With z counted from a servo motor's mounting face, this hub takes the motor's plain 14 mm shaft, which ends at z 30, and turns a small sun gear with it at 3,000 rpm and up to 8 N m. A clamp ring of 17 mm bore sits on it from z 6.5 to 18.5, squeezes it only up to z 15.5, turns with it by a 1.5 mm pin that reaches 1.1 mm into a slit at z 12.5, and needs a stop above and a DIN 471 circlip, 17 x 1, below; a 20 x 42 x 12 ball bearing sits at z 21 to 33 with a DIN 471 circlip, 20 x 1.2, under it; and the sun rests at z 43.5, its 8.02 mm shank reaching down to z 32.5, with a 3 x 24 mm cross pin at z 36. Above z 39.9 only 15 mm is free across; 400 a year.

The lower end has to give under the clamp ring, and the rest has to run true. Two crossed slits, 2 mm wide and 15 mm long, divide the thin 17 mm end into four fingers with walls of 1.5 mm. They spring onto the motor's shaft and let go again, which suits toughened 42CrMo4.

The step to the 20.01 mm bearing seat stops the ring at z 18.5. A 25 mm collar above the bearing takes its thrust and covers the 24 mm cross pin. Grooves hold the two circlips.

The 14 mm bore goes 27.5 mm deep, 1.5 mm past the motor's shaft. It continues as an 8 mm bore into which the sun is pressed. Seat, collet and both bores are ground in one holding, so motor, bearing and sun share an axis. The nose is 14 mm across, to pass the 15 mm opening.

The model, in CadQuery:

```python
"""Input hub. Its origin is the middle of its lower end, 4 mm above the motor's mounting face."""

import math
import cadquery as cq

EDGE = 0.5
SMALL_EDGE = 0.3
SEAT = 0.01
SLIP = 0.02
SUN_W = 12
SUN_SHANK_D = 8
CROSS_PIN_D = 3
BALL_BORE = 20
BALL_W = 12
INNER_SHOULDER_D = 25
SHAFT_GROOVE_D = 19
SHAFT_GROOVE_W = 1.3
BODY_L = 36
ADAPTER_H = 31.5
MOTOR_SHAFT_D = 14
Z_CLAMP = 12.5
COLLET_D, COLLET_SLIT, COLLET_SLIT_L, MOTOR_BORE_L, HUB_COLLAR_H, HUB_NOSE_D = 17, 2, 15, 27.5, 6, 14
LOCK_H = 12
COLLET_GROOVE_D = 16.2
COLLET_GROOVE_W = 1.1
LOCK_FLOAT = 0.1
Z_PLANETS = ADAPTER_H + BODY_L / 2
Z_SUN = Z_PLANETS - SUN_W / 2
Z_HUB, Z_INPUT_BEARING = 4, 21
Z_CROSS_PIN = Z_INPUT_BEARING + BALL_W + HUB_COLLAR_H / 2
Z_COLLET_GROOVE = Z_CLAMP - LOCK_H / 2 - LOCK_FLOAT - COLLET_GROOVE_W
HUB_STOP, HUB_SEAT, HUB_TOP = Z_CLAMP + LOCK_H / 2 - Z_HUB, Z_INPUT_BEARING + BALL_W - Z_HUB, Z_SUN - Z_HUB
HUB_GROOVE = Z_INPUT_BEARING - SHAFT_GROOVE_W - Z_HUB
HUB_OUTSIDE = [(COLLET_D - SLIP, 0, SMALL_EDGE), (COLLET_D - SLIP, HUB_STOP), (BALL_BORE + SEAT, HUB_STOP, SMALL_EDGE), (BALL_BORE + SEAT, HUB_SEAT), (INNER_SHOULDER_D, HUB_SEAT),
               (INNER_SHOULDER_D, HUB_SEAT + HUB_COLLAR_H, SMALL_EDGE), (HUB_NOSE_D, HUB_SEAT + HUB_COLLAR_H), (HUB_NOSE_D, HUB_TOP, SMALL_EDGE)]
HUB_INSIDE = [(MOTOR_SHAFT_D, 0, EDGE), (MOTOR_SHAFT_D, MOTOR_BORE_L), (SUN_SHANK_D, MOTOR_BORE_L), (SUN_SHANK_D, HUB_TOP, EDGE)]


def chamfered(corners):
    """The (radius, z) points of a closed contour, with its chamfers cut."""
    points = []
    for k, (d, z, *size) in enumerate(corners):
        if not size:
            points.append((d / 2, z))
            continue
        for other in (corners[k - 1], corners[(k + 1) % len(corners)]):
            dr, dz = (other[0] - d) / 2, other[1] - z
            share = size[0] / math.hypot(dr, dz)
            points.append((d / 2 + share * dr, z + share * dz))
    return points


def groove(bottom_d, rim_d, z, width):
    return cq.Workplane("XY", origin=(0, 0, z)).circle(rim_d / 2).circle(bottom_d / 2).extrude(width)


slit = cq.Workplane("XY").rect(INNER_SHOULDER_D, COLLET_SLIT).extrude(COLLET_SLIT_L)
cross_pin_hole = (
    cq.Workplane("YZ", origin=(0, 0, Z_CROSS_PIN - Z_HUB))
    .circle(CROSS_PIN_D / 2)
    .extrude(INNER_SHOULDER_D, both=True)
)

hub = (
    cq.Workplane("XZ")
    .polyline(chamfered([*HUB_OUTSIDE, *HUB_INSIDE[::-1]]))
    .close()
    .revolve(360, (0, 0, 0), (0, 1, 0))
    .cut(groove(SHAFT_GROOVE_D, INNER_SHOULDER_D, HUB_GROOVE, SHAFT_GROOVE_W))
    .cut(groove(COLLET_GROOVE_D, INNER_SHOULDER_D, Z_COLLET_GROOVE - Z_HUB, COLLET_GROOVE_W))
    .cut(slit)
    .cut(slit.rotate((0, 0, 0), (0, 0, 1), 90))
    .cut(cross_pin_hole)
)

result = hub
```
